Behind a mower's 533 mm blade, this piece closes the round deck (278.5 mm inside radius) and leads grass from the right into a bag. From the crankshaft axis, middle plane and ground, it fits a deck 417 mm wide and 208.5 high inside, with 5/16 in screws at (−196, ±168) from above and x −210, z 84 and 125 each side; in side view it holds a 12.7 mm axle at (−355, 76) between 26 mm wide arms at y ±212, which stop at 46° above forward for the lowest cut, and 8 mm rods for door (−222, 243), shield (−381, 73) and a bag with 8 kg of grass (−259, 200), whose 9 mm bottom bar rests at (−300, 112). Two 22 mm handle tubes at y ±194, each held by a 1/4 in stud from above, 61 mm from its end, end at (−240, 203), rising rearward at 38.5° to a grip 1,143 mm away, pushed with 200 N; on the right a sprung 7 mm pin 96 mm from the axle needs stops at 58, 68, 78, 89, 100.5 and 114° above forward; 200,000 a year.

So many interfaces in one place favour a single injection moulding. I use PP with 30% glass for stiffness, with side walls about 4 mm thick and 0.6° general draft.

A baffle of 279.3 mm radius carries on the deck's circle. On the right it opens into a chute 186 mm wide with a 40° ramp. Outside the side walls, ribs and bosses stand along the pull of two side slides.

The push has 124 N across the tubes. At the mouth of a 99 mm socket that gives 124 × 1.044 / 2 = 65 N m per side, so each tube lies in a deep block with buttresses, and ribs run from there to the axle.

The axle comes with its arms already on, so it enters slots from below, beside bosses for keepers. The notches are 7.6 mm wide for the 7 mm pin. The one for the lowest cut, at 114°, is wider, so that the pin drops in while the arm rests on its stop. Hooks and upright ribs let the bag's own weight seat it.

The part in FreeCAD (millimetres):

```python
"""Rear housing."""

import FreeCAD as App
import Part
from FreeCAD import Vector
from math import asin, cos, degrees, radians, sin, tan

draft_angle = 0.6  # of all mouldings
deck_sheet = 1.5
skirt_z = 50
hump_half = 210
hump_z = 210
top_screws = [(-196, -168), (-196, 168)]  # x, y
side_screws = [(-210, 84), (-210, 125)]  # x, z
rear_r = 101.5
rear_pivot = (-355, 76)
rear_crank = 70
rod_d, arm_y, arm_w, arm_sheet = 12.7, 212, 26, 4
lever_y = arm_y + arm_sheet
axle_play = 0.6
cut_height, cut_heights = 57, [32 + 12.5 * k for k in range(6)]
rear_lever = 89
rear_latch = (96, 0)
latch_d = 7
notch_w = 7.6
latch_depth = 4
rear_overrun = 1.5
rear_pin_l = 4.8
keeper_y = 201
keeper_h = 19
keeper_screws = (17, -31)
keeper_edge = 7.5
keeper_drop = rod_d / 2 + 0.3 + keeper_h - keeper_edge
wall, side_y, rim_y = 4, 182.8, 206
roof_z, roof_front, roof_back, back_slope, housing_z = hump_z - deck_sheet, -185, -235, 60, skirt_z
housing_foot = -206
sill_z = 122
cheek_y = 170.5
deck_boss = 16
deck_pilot = 6.4
keeper_pilot = 3.8
baffle_r, baffle_wall, baffle_draft, shelf_z = 279.3, 3.3, 0.5, 75.5  # the deck's wall, carried on behind the blade
chute_right, chute_left, chute_wall, ramp_angle = -136, 50, 3, 40  # on the side where the blade throws rearward
fold, handle_angle = (-537, 439), 38.5
tube_d = 22
lower_y = 194
socket_at = 280
stud_at = 318
foot_at = 379
pad_n = 15.3
stud_hole = 6.8
hinge = (-222, 243)
hinge_d = 8
door_half = 167
hinge_bore = hinge_d + 0.3
coil_wire = 2.4
coil_r = 9
frame_d = 9
hanger_d = 8
hoop_y = 155
hoop_bend = 14
shield_pin = (-381, 73)


def polar(r, angle, about=(0, 0)):
    return about[0] + r * cos(radians(angle)), about[1] + r * sin(radians(angle))


def right(y, about=(0, 0), turn=0):
    """The side view at y from the middle, on the right, turned by turn; its normal points outward."""
    return App.Placement(
        Vector(about[0], -y, about[1]),
        App.Rotation(Vector(1, 0, 0), 90) * App.Rotation(Vector(0, 0, 1), turn),
    )


def level(z):
    """The view from above at height z."""
    return App.Placement(Vector(0, 0, z), App.Rotation())


def beyond(y, z, lean):
    """All that lies to the right of a face through y at height z, which leans outward by lean as it rises."""
    block = Part.makeBox(2000, 1000, 2000, Vector(-1000, -1000, -1000))
    block.rotate(Vector(0, 0, 0), Vector(1, 0, 0), lean)
    block.translate(Vector(0, -y, z))
    return block


def back_x(z):
    """The housing's sloping back at height z."""
    return roof_back - (roof_z - z) / tan(radians(back_slope))


def on_handle(along, across=0):
    """x and z of a place beside the handle's centre line."""
    return polar(across, 90 - handle_angle, polar(along, -handle_angle, fold))


def crank_angle(wheel_r, pivot, crank, height=cut_height):
    return degrees(asin((wheel_r + cut_height - height - pivot[1]) / crank))


rear_arm = crank_angle(rear_r, rear_pivot, rear_crank)
rear_turns = [crank_angle(rear_r, rear_pivot, rear_crank, h) - rear_arm for h in cut_heights]
bottom_bar, hanger_weld = ((back_x(z) - 9.5, z) for z in (112, 196))
hanger = polar((frame_d + hanger_d) / 2, 90 + back_slope, hanger_weld)


def outline(points, inset=0, z=0):
    """A closed wire at z, through corners (x, y) or (x, y, radius), drawn in by inset."""
    corners = [Vector(p[0], p[1], z) for p in points]
    following = corners[1:] + corners[:1]
    ways = [(b - a).normalize() for a, b in zip(corners, following)]
    area = sum(a.x * b.y - a.y * b.x for a, b in zip(corners, following))
    up = Vector(0, 0, 1 if area > 0 else -1)
    bends = []
    for i, point in enumerate(points):
        u, v = ways[i - 1], ways[i]
        m, n = up.cross(u), up.cross(v)
        corner = corners[i] + (m + n) * (inset / (1 + m.dot(n)))
        if len(point) < 3:
            bends.append([corner])
            continue
        # outer corners get tighter as the wire is drawn in, inner ones wider
        r = point[2] - inset if up.dot(u.cross(v)) > 0 else point[2] + inset
        half = u.getAngle(v) / 2
        middle = corner + (v - u).normalize() * (r / cos(half) - r)
        bends.append([corner - u * (r * tan(half)), middle, corner + v * (r * tan(half))])
    edges = []
    for bend, after in zip(bends, bends[1:] + bends[:1]):
        if len(bend) == 3:
            edges.append(Part.Arc(*bend).toShape())
        edges.append(Part.LineSegment(bend[-1], after[0]).toShape())
    return Part.Wire(edges)


def rect(x, y, length, width):
    """The corners of a rectangle about x, y."""
    a, b = length / 2, width / 2
    return [(x - a, y - b), (x + a, y - b), (x + a, y + b), (x - a, y + b)]


def stadium(start, end, r, z=0):
    """A closed wire at z, at r around the line from start to end."""
    a, b = Vector(start[0], start[1], z), Vector(end[0], end[1], z)
    along = (b - a).normalize() * r
    across = Vector(0, 0, 1).cross(along)
    return Part.Wire([
        Part.Arc(a + across, a - along, a - across).toShape(),
        Part.LineSegment(a - across, b - across).toShape(),
        Part.Arc(b - across, b + along, b + across).toShape(),
        Part.LineSegment(b + across, a + across).toShape(),
    ])


def prism(plane, points, height, taper=0, inset=0):
    """An outline on a plane, extruded by height and narrowed by taper."""
    foot = outline(points, inset)
    if taper:
        head = outline(points, inset + abs(height) * tan(radians(taper)), height)
        body = Part.makeLoft([foot, head], True, True)
    else:
        body = Part.Face(foot).extrude(Vector(0, 0, height))
    body.Placement = plane
    return body


def pin(r, start, way, taper=draft_angle):
    """A round pin of radius r at its start, narrowed by taper along its way."""
    return Part.makeCone(r, r - way.Length * tan(radians(taper)), way.Length, start, way)


def fin(points, y, top):
    """An upright rib at y on the right, top thick at its highest corner and drafted on both faces."""
    high = max(p[1] for p in points)
    return (
        prism(right(y - top - 2), points, 2 * (top + 2))
        .common(beyond(y - top / 2, high, draft_angle))
        .cut(beyond(y + top / 2, high, -draft_angle))
    )


def tray(points, pocket, y, z):
    """A right side wall with a rim that stands outward; its inner face passes through y at height z."""
    body = prism(right(side_y - 7), points, rim_y - side_y + 7, draft_angle)
    hollow = prism(right(rim_y), pocket, side_y - rim_y, draft_angle, wall - 0.4)
    return body.cut(hollow).common(beyond(y, z, draft_angle))


def boss(at, d, y, pilot):
    """A screw boss on the right side wall, out to y."""
    body = pin(d / 2, Vector(at[0], -side_y, at[1]), Vector(0, side_y - y, 0))
    return body.cut(pin(pilot / 2 + 0.1, Vector(at[0], -y, at[1]), Vector(0, y - side_y, 0), 0.5))


def bearing(pivot):
    """The saddle of an axle, with the bosses of its keeper."""
    saddle = [(-10.5, -rod_d / 2), (10.5, -rod_d / 2), (10.5, 10.5, 10), (-10.5, 10.5, 10)]
    body = prism(right(side_y, pivot), saddle, arm_y - axle_play - side_y, draft_angle)
    for x in keeper_screws:
        body = body.fuse(boss((pivot[0] + x, pivot[1] - keeper_drop), 10, keeper_y, keeper_pilot))
    return body


def slot(at):
    """The way in from below for an axle."""
    d = rod_d + 0.7
    depth = arm_y - side_y + 5
    mouth = stadium((0, -50), (0, 0), d / 2)
    floor = stadium((0, -50), (0, 0), d / 2 - depth * tan(radians(0.5)), -depth)
    body = Part.makeLoft([mouth, floor], True, True)
    body.Placement = right(arm_y, at)
    return body


housing_flank = (178.2, housing_z)
lip_x, lip_wall = hinge[0] - coil_r - coil_wire / 2 + 0.2, 2.8
deck_inside = hump_half - deck_sheet


def drum(r, lean):
    """A cone about the crankshaft, of radius r at the housing's foot, that leans outward by lean."""
    low, high = (r + (z - housing_z) * tan(radians(lean)) for z in (30, 300))
    return Part.makeCone(low, high, 270, Vector(0, 0, 30))


def chute(grow):
    """The way out for the grass, grown by grow: a ramp from just above the blade to the sill, between two cheeks."""
    sill, front = (back_x(sill_z) + 2, sill_z - grow / cos(radians(ramp_angle))), lip_x - lip_wall - 0.1
    ramp_end = (front, sill[1] - (front - sill[0]) * tan(radians(ramp_angle)))
    points = [(-330, sill[1]), sill, ramp_end, (front, roof_z + 5), (-330, roof_z + 5)]
    return (
        prism(right(-side_y), points, 2 * side_y)
        .cut(beyond(grow - chute_right, sill_z, draft_angle))
        .common(beyond(-grow - chute_left, sill_z, -draft_angle))
    )


def toe(grow, side=-1):
    """Low down, the baffle's end turns outward to meet the deck behind its flared lip."""
    points = [
        (-212.5 - grow, side * 181),
        (-202 - grow, side * hump_half),
        (-170, side * hump_half),
        (-170, side * 181),
    ]
    height = shelf_z - 30
    if grow:
        return prism(level(shelf_z + grow), points, -height, draft_angle)
    return prism(level(30), points, height, draft_angle, -height * tan(radians(draft_angle)))


def baffle_end():
    """The baffle runs on outside the side wall, and closes the corner of the deck's hump."""
    y, z = 0.5 - deck_inside, roof_z - 0.5
    corner = prism(
        App.Placement(Vector(-187.5, 0, 0), App.Rotation(Vector(1, 1, 1), 120)),
        [(-175, housing_z), (y, housing_z), (y, z, 26), (-175, z)],
        -40,
    )
    return (
        drum(baffle_r + baffle_wall, -baffle_draft)
        .fuse(toe(3))
        .common(corner)
        .cut(drum(baffle_r, -baffle_draft))
    )


def ahead_of_back(depth):
    """The side view's corners of all that lies under the roof, and more than depth ahead of the sloping back."""
    shift = depth / sin(radians(back_slope))
    return [(back_x(30) + shift, 30), (-150, 30), (-150, roof_z - wall), (back_x(roof_z - wall) + shift, roof_z - wall)]


def housing_room():
    """The cutting chamber under the roof, and the hollow behind its baffle, open to the ground."""
    under = prism(right(-250), ahead_of_back(chute_wall), 500)
    hollow = (
        under.cut(beyond(-chute_right, housing_z, -draft_angle))
        .common(beyond(chute_right, housing_z, draft_angle))
        .cut(drum(baffle_r + baffle_wall - 0.8, baffle_draft))
        .cut(chute(chute_wall))
    )
    return (
        drum(baffle_r, -baffle_draft)
        .common(under)
        .fuse(toe(0))
        .fuse(toe(0, 1))
        .fuse(hollow)
    )


pocket_y = chute_wall - chute_right


def side_pocket():
    """Between the baffle and the back, the corner is hollow from the side."""
    return prism(
        right(rim_y + 1), ahead_of_back(chute_wall - 0.4), pocket_y - rim_y - 1, draft_angle
    ).cut(drum(baffle_r + baffle_wall, -baffle_draft))


def stud_core(height):
    """The upright pin that leaves a hole for the handle's stud in the socket's upper rib."""
    x, z = on_handle(stud_at, (tube_d / 2 + pad_n) / 2)
    foot = stadium((x - 0.8, -lower_y), (x + 0.8, -lower_y), stud_hole / 2, z - 7)
    return Part.Face(foot).extrude(Vector(0, 0, height + 7))


def handle_socket():
    """The block that takes the lower handle, with flat seats for the knob and the square nut."""
    depth = rim_y - side_y + 7
    plane = right(side_y - 7, fold, -handle_angle)
    body = prism(
        plane, rect((socket_at + foot_at + 4) / 2, 0, foot_at + 4 - socket_at, 29.8), depth, draft_angle
    )
    # buttresses that take the stud's pull, and keep its nut from turning
    for x in (stud_at - 7.6, stud_at + 7.6):
        body = body.fuse(prism(plane, rect(x, -13 - 18, 3.4, 36), depth, draft_angle))
    body = body.fuse(prism(plane, rect(stud_at, 0.5, 20, 2 * pad_n - 1), 28))
    body = body.fuse(prism(plane, rect(stud_at, -1, 13, 2 * pad_n - 2), 28))
    return body.common(beyond(*housing_flank, draft_angle))


def quadrant(y, start, end, thick, height):
    """An arc about the rear pivot, thick at its foot at y on the right, and drafted all round."""
    inner, outer, shift = rear_latch[0] - thick / 2, rear_latch[0] + thick / 2, height * tan(radians(draft_angle))
    x, z = rear_pivot
    section = Part.makePolygon([
        Vector(x + inner, -y, z),
        Vector(x + outer, -y, z),
        Vector(x + outer - shift, -y - height, z),
        Vector(x + inner + shift, -y - height, z),
        Vector(x + inner, -y, z),
    ])
    ring = Part.Face(section).revolve(Vector(x, 0, z), Vector(0, 1, 0), 360)
    sector = prism(right(y, rear_pivot), [(0, 0), polar(300, start), polar(300, end)], height, draft_angle)
    return ring.common(sector)


hx, hz = hinge
tower = [(-220, housing_z), (*on_handle(foot_at + 9, 14.4), 6), on_handle(socket_at + 1, 14.4), on_handle(socket_at + 1, -14.4), (-366, 188, 30), (-420, 170, 14), (-416, housing_z)]
housing = tray(tower, [(-219.5, 0), *tower[1:-1], (-414, 0)], *housing_flank)

# roof and sloping back
housing = housing.fuse(
    prism(
        right(0),
        [(back_x(housing_z), housing_z), (housing_foot, housing_z), (roof_front, roof_z), (roof_back, roof_z)],
        side_y,
    )
)

# cheek with the hinge lug and the bag's hook, and saddle of the hinge rod
x, z = hanger
housing = housing.fuse(
    fin([(hx + 11, 200), (hx + 10.4, hz + 10.5, 10), (hx - 13, hz + 10.5, 10), (x + 5, 222, 10), (x + 4.2, z - hanger_d / 2, 4), (x - 3.4, z - hanger_d / 2, 4),
         (x - 8.2, z + 18, 2), (x - 17, z + 18, 3), (x - 18, 132)], cheek_y, 2.6)
)
housing = housing.fuse(fin([(hx + 9, 200), (hx + 7, hz), (hx - 7, hz), (hx - 8, 200)], 12, 2.6))

# the bag's bottom bar slides down this rib; it is upright for as far as the hook reaches, so that the load seats the bag
rest_x = bottom_bar[0] + frame_d / 2
housing = housing.fuse(
    fin([(rest_x - 0.05, 100), (rest_x + 0.3, 134), (back_x(198) + 1, 198)], hoop_y - hoop_bend + 0.5, 2)
)
for x, z in (hinge, shield_pin):
    housing = housing.cut(Part.makeCylinder(hinge_bore / 2, side_y, Vector(x, 0, z), Vector(0, -1, 0)))

# ribs from the axle to the socket and the webs
for angle, length in ((60, 159), (33, 100), (9, 60), (140, 81)):
    housing = housing.fuse(
        prism(right(side_y, rear_pivot, angle), rect((9 + length) / 2, 0, length - 9, 2.6), 16, draft_angle)
    )
housing = housing.cut(side_pocket()).fuse(baffle_end())

# webs from the back to the baffle and the deck's screws
web_l = side_y + 15 - pocket_y
web_grow = 2 * web_l * tan(radians(draft_angle))
for z, end in (*((z, x - 5) for x, z in side_screws), (165, -203)):
    length = end - back_x(z) - 1.8
    housing = housing.fuse(
        prism(
            right(pocket_y - 1),
            rect(end - length / 2, z, length + web_grow, 2.4 + web_grow),
            web_l,
            draft_angle,
        )
    )

# bosses of the deck's side screws
for x, z in side_screws:
    housing = housing.fuse(
        pin(
            deck_boss / 2 - 0.2 + 32 * tan(radians(draft_angle)),
            Vector(x, 32 - deck_inside, z),
            Vector(0, -32, 0),
        )
    )
for x, z in side_screws:
    housing = housing.cut(pin(deck_pilot / 2 + 0.1, Vector(x, -deck_inside, z), Vector(0, 32, 0), 0.5))

# the arm's stop at the lowest cut
housing = housing.fuse(
    prism(
        right(side_y, rear_pivot, rear_arm + rear_turns[0]),
        rect(62, arm_w / 2 + 25 / 2, 3.6, 25),
        lever_y - 1 - side_y,
        draft_angle,
    )
)

housing = housing.fuse(handle_socket())
groove_l = foot_at - socket_at + 10
housing = housing.cut(
    prism(
        right(rim_y + 1, fold, -handle_angle),
        rect(foot_at + 0.4 - groove_l / 2, 0, groove_l, tube_d + 0.6),
        side_y - rim_y - 1,
        draft_angle,
    )
)
housing = housing.cut(stud_core(10))
x, z = on_handle(stud_at, -tube_d / 2 + 0.5)
stud_way = Part.Face(stadium((0, lower_y - rim_y), (0, rim_y - lower_y), stud_hole / 2)).extrude(
    Vector(0, 0, tube_d / 2 - pad_n - 0.6)
)
stud_way.Placement = App.Placement(Vector(x, -rim_y, z), App.Rotation(Vector(0, 1, 0), handle_angle))
housing = housing.cut(stud_way)
housing = housing.fuse(bearing(rear_pivot)).cut(slot(rear_pivot))
housing = housing.fuse(housing.mirror(Vector(0, 0, 0), Vector(0, 1, 0)))
housing = housing.cut(housing_room()).cut(chute(0))

# bosses of the deck's top screws
for x, y in top_screws:
    housing = housing.fuse(pin(deck_boss / 2 + 0.1, Vector(x, y, roof_z - 1), Vector(0, 0, -19)))
for x, y in top_screws:
    housing = housing.cut(pin(deck_pilot / 2 + 0.1, Vector(x, y, roof_z), Vector(0, 0, -21), 0.5))

# two lips under the hinge: the springs bear on the rear one, and the front one closes on the heel of the open door
for x, top in ((lip_x, hz - 12), (hx + 1, hz - 18.3)):
    housing = housing.fuse(
        prism(
            level(roof_z - 2.5),
            rect(x - lip_wall / 2, 0, lip_wall, 2 * door_half - 10),
            top - roof_z + 2.5,
            draft_angle,
        )
    )

# the height quadrant, on the right only: a notched arc whose ends rise to stop the lever
low, high, top = rear_lever + rear_turns[0], rear_lever + rear_turns[-1], lever_y - rear_pin_l + latch_depth
for y, start, end, thick in ((side_y, high - 13, low + 13, 4.6), (top, high - 12.8, high - 6.6, 3.8), (top, low + 6.6, low + 12.8, 3.8)):
    housing = housing.fuse(quadrant(y, start, end, thick, top - y or 8))

# where the lever's pin lies at each height; the notches reach from under the pin outward
for turn in rear_turns:
    more = rear_overrun * (turn == rear_turns[0])
    housing = housing.cut(
        prism(
            right(top, rear_pivot, rear_lever + rear_latch[1] + turn + more / 2),
            rect(rear_latch[0] - latch_d / 2 - 1 + 10 / 2, 0, 10, notch_w + radians(more) * rear_latch[0]),
            -latch_depth - 1.5,
            draft_angle,
        )
    )

result = housing.removeSplitter()
Part.show(result)
```
